Two round, opaque "lights" decorate a toy robot's chest, one on each side.

- Each sits on a flat round seat, 16.6 mm across. The left seat faces 32° to the left of straight ahead, the right one 32° to the right.
- A hole of 2.3 mm runs straight back from the seat's centre, parallel to the robot's fore-and-aft axis and not square to the seat. It is clear for 5.5 mm.
- The button should look domed, and may stand 4 mm off its seat.
- One piece should fit both sides.
- It is pushed on from the front, must not come off in a child's hands, and is used indoors.
- The toy needs 200,000 of them a year.

The hole runs straight back while the seat is turned by 32°, so the part is a round button with a slanted peg. That slant lets one piece serve both sides: turned half a turn about its peg, it faces the other way.

It is moulded in coloured ABS and glued. The button is 14.6 mm across, which leaves a 1 mm margin of seat all round, and it domes up 2.3 mm. The peg is 2.2 mm thick and 3 mm long.

The mould opens along the peg, so the button lies tilted in it by 32°. It parts round the button's back edge, where the seam hardly shows, and there a straight rim would be trapped on one side. I lean the rim in by 0.6 mm over 0.8 mm of height, or 37°, which still leaves 5° of draft on the worst side. No slide is needed.

The part in CadQuery (millimetres):

```python
"""Chest lens."""

import math
import cadquery as cq

PEG, PEG_LENGTH = 2.2, 3  # the peg's diameter and length
LENS_D = 14.6
LENS_YAW = 32

d = LENS_D
yaw = LENS_YAW

# the domed front: an arc square to the lens's axis at (0, -2.3)
rim = d / 2 - 0.6
radius = (rim**2 + 1.5**2) / (2 * 1.5)
half = math.asin(rim / radius) / 2
middle = (radius * math.sin(half), -2.3 + radius * (1 - math.cos(half)))

lens = (
    cq.Workplane("XY")
    .moveTo(0, -2.3)
    .lineTo(0, 0)
    .lineTo(d / 2, 0)
    .lineTo(rim, -0.8)
    .threePointArc(middle, (0, -2.3))
    .close()
    .revolve(360, (0, 0), (0, 1))
    .rotate((0, 0, 0), (0, 0, 1), yaw)
)

peg = cq.Workplane("XZ", origin=(0, -1.2, 0)).circle(PEG / 2).extrude(-(PEG_LENGTH + 1.2))

result = lens.union(peg)
```
